M10 bolts pass sideways through the hollow side rails of a field robot's frame, holding skirts, cable clips and an equipment pan. The rail is 50 mm wide with 3 mm walls, which would cave in under the bolts, so something must carry the squeeze from face to face at each one. The clamp load is held to 10 kN by the tightening torque. The rail can be drilled to suit, up to 18 mm, and is coated after welding. There are 14 bolts on a machine, or 420 a year.

A short length of drawn tube does this with one saw cut at each end. It is 50 mm long, so it ends flush with both faces of the rail and the bolted sheets lie flat. The 11 mm bore passes an M10 bolt with 1 mm to spare, enough for small errors between rail and sheet.

With 15 mm outside, the ring has π/4 × (15² − 11²) = 82 mm² of steel. The 10 kN squeeze then gives 122 MPa, about half the yield of S235, which also welds easily into the rail. The torque limit matters: an M10 bolt of class 8.8 tightened fully, to about 27 kN, would crush this sleeve.

CAD program (FreeCAD, mm):

```python
"""Rail sleeve."""

import FreeCAD as App
import Part
from FreeCAD import Vector

CLEAR = {3: 3.4, 4: 4.5, 5: 5.5, 6: 6.6, 8: 9, 10: 11, 12: 13.5, 16: 16.5, 20: 21}  # holes for screws
RAIL_W = 50
SLEEVE_D = 15  # welded through the tubes, they take the bolts' squeeze
bore = CLEAR[10]
outside = SLEEVE_D
width = RAIL_W
z = 0

part = Part.makeCylinder(outside / 2, width, Vector(0, 0, z))
if bore:
    part = part.cut(Part.makeCylinder(bore / 2, width, Vector(0, 0, z)))

result = part
Part.show(result)
```
